A robot charges by parking on two sprung dock pins, and each pin needs a contact under the robot's floor. Datum: the centre of the contact, on the floor's underside, y to the rear.

The plastic floor is 3 mm thick, with two slots of 12.4 × 1 running sideways at y ±6.75. Above it is a pocket of 13.4 × 16. The lead arrives from above with a push-on terminal for a 2.8 × 0.5 blade, which starts 4 mm above the datum and takes 6 mm of blade. The pin may land 5 mm off centre in any direction.

It carries 0.6 A at 19 V, gets wiped by the pin at every docking, and sees damp floors. Two per robot, so 200,000 a year.

The contact needs a smooth face, a fixing and a terminal, and one strip of 0.5 mm brass gives all three. At 200,000 a year it is stamped and bent in a progressive tool, then nickel plated against wear and damp.

The flat face is 15 × 12, which covers a pin 5 mm off centre. Four tabs, 3 mm wide, pass up through the slots and are folded over by 2 mm on top of the floor, so there are no screws or glue.

Between the two rear tabs a 2.8 mm blade stays upright. It ends 10 mm above the datum, which fills the terminal's 6 mm. The current is only 0.43 A/mm² there (0.6 / 1.4). The bends have an inside radius equal to the thickness, so the brass does not crack.

The part in build123d (millimetres):

```python
"""Charging plate."""

import math
from build123d import *

WALL = 3
DRAFT = 1
SIDES = (1, -1)  # left, right
CONTACT_L = 15
CONTACT_W = 14
CONTACT_T = 0.5
CONTACT_TABS = (3, 6)
CONTACT_FOLD = 2
BLADE_W = 2.8
BLADE_H = 10


def rect(x0, x1, y0, y1, r=0):
    with BuildSketch() as outline:
        with Locations(((x0 + x1) / 2, (y0 + y1) / 2)):
            RectangleRounded(abs(x1 - x0), abs(y1 - y0), r) if r else Rectangle(abs(x1 - x0), abs(y1 - y0))
    return outline.sketch


def oblong(length, width, r=0, x=0, y=0):
    return rect(x - length / 2, x + length / 2, y - width / 2, y + width / 2, r)


def poly(points, r=0):
    turning = sum(a[0] * b[1] - a[1] * b[0] for a, b in zip(points, [*points[1:], points[0]]))
    with BuildSketch() as outline:
        Polygon(*(points if turning > 0 else points[::-1]), align=None)
        if r:
            fillet(outline.vertices(), r)
    return outline.sketch


def drafted(outline, z0, z1, angle=DRAFT):
    """Solids that have this outline at z0 and narrow toward z1."""
    solids = []
    for face in [f for part in (outline if isinstance(outline, list) else [outline]) for f in part.faces()]:
        solid = Solid.extrude(face.moved(Location((0, 0, z0))), Vector(0, 0, z1 - z0))
        if angle:
            solid = solid.draft([f for f in solid.faces() if abs(f.normal_at().Z) < 0.5], Plane((0, 0, z0), z_dir=(0, 0, z1 - z0)), angle)
        solids.append(solid)
    return solids


def pad(outline, z0, z1, angle=0):
    add(drafted(outline, z0, z1, angle))


def across(profile, x0, x1):
    """A profile of y and z, drawn along x."""
    face = Plane.YZ.offset(x0) * (poly(profile) if isinstance(profile, list) else profile).face()
    return Solid.extrude(face, Vector(x1 - x0, 0, 0))


def tab_height():
    """A tab before it is folded."""
    return WALL - CONTACT_T + math.pi / 2 * 1.5 * CONTACT_T + CONTACT_FOLD


folded = True

t, r, y, over, upright = CONTACT_T, CONTACT_T, CONTACT_W / 2, CONTACT_FOLD, tab_height()
channel = lambda top: rect(-y, y, -t, top + t, r + t) - rect(t - y, y - t, 0, top, r)
tabs = channel(WALL) - rect(r + t + over - y, y - r - t - over, 1, WALL + 1) if folded else channel(2 * upright) & rect(-y, y, -t, upright)
with BuildPart() as plate:
    pad(oblong(CONTACT_L, CONTACT_W - 2 * (r + t), 1), -t, 0)
    add([across(tabs, side * CONTACT_TABS[0], side * CONTACT_TABS[1]) for side in SIDES])
    add(across(channel(2 * BLADE_H) & rect(0, y, -t, BLADE_H), -BLADE_W / 2, BLADE_W / 2))

result = plate.part
```
